A small gearmotor in a robot's forearm drives the torch's turning axis by a toothed belt. It hangs on this part, which also lets a fitter tighten the belt.
- Gearbox: 40 mm square, pilot 30 mm across and 2.5 mm high, four M3 threads on a 45 mm circle, on the diagonals.
- Forearm: four M4 threads at 70 × 24 mm, the long side along the belt. Their centre lies 6 mm from the gearbox's axis, toward the driven pulley. The gearbox hangs through a window of 58 × 43 mm between them.
- Recess for the part: 91 × 44 mm.
- Belt travel to take up: 5 mm.
- Belt pull: about 250 N at peak, along the long side.
- One per robot, 400 robots a year.

The part is a flat adapter that slides. Four slots, 4.5 mm wide, let it move 5 mm along the belt before the M4 screws lock it. At a cautious 3 kN each they hold 4 × 3,000 × 0.15 = 1,800 N by friction, well over the belt's 250 N.

The outline is 86 × 42 mm, so the recess still leaves the 5 mm of travel. The slots are centred on the plate, and the gearbox's hole sits 6 mm off centre to match the forearm. That hole is 30.3 mm and centres the pilot; four 3.4 mm holes take the M3 screws.

Steel of 4 mm is thicker than the pilot is high and spans the window without flexing noticeably. The laser cuts outline, slots and pilot hole, and the screw holes are drilled. Blackening is enough under a closed cover.

The part in CadQuery (millimetres):

```python
"""J6 tension plate."""

import cadquery as cq

CLEARANCE = {3: 3.4, 4: 4.5, 5: 5.5, 6: 6.6, 8: 9, 10: 11}
MOTOR_40 = {"pilot": 30, "pcd": 45, "screw": 3}
PLATE_SHEET = 4
WRIST_PLATE = (86, 42)
WRIST_PLATE_HOLES = (70, 24)
WRIST_PLATE_SHIFT = 6
TAKE_UP = 5

motor = MOTOR_40
size = WRIST_PLATE
slots = WRIST_PLATE_HOLES
shift = WRIST_PLATE_SHIFT

plate = (
    cq.Workplane("XY")
    .center(shift, 0)
    .rect(*size)
    .extrude(PLATE_SHEET)
    .edges("|Z")
    .fillet(5)
)

# take-up slots
plate = (
    plate.faces(">Z")
    .workplane(origin=(shift, 0, 0))
    .rarray(*slots, 2, 2)
    .slot2D(TAKE_UP + CLEARANCE[4], CLEARANCE[4])
    .cutThruAll()
)

# motor pilot
plate = plate.faces(">Z").workplane(origin=(0, 0, 0)).hole(motor["pilot"] + 2 * 0.15)

# gearbox screws
plate = (
    plate.faces(">Z")
    .workplane(origin=(0, 0, 0))
    .polarArray(motor["pcd"] / 2, 45, 360, 4)
    .hole(CLEARANCE[motor["screw"]])
)

result = plate
```
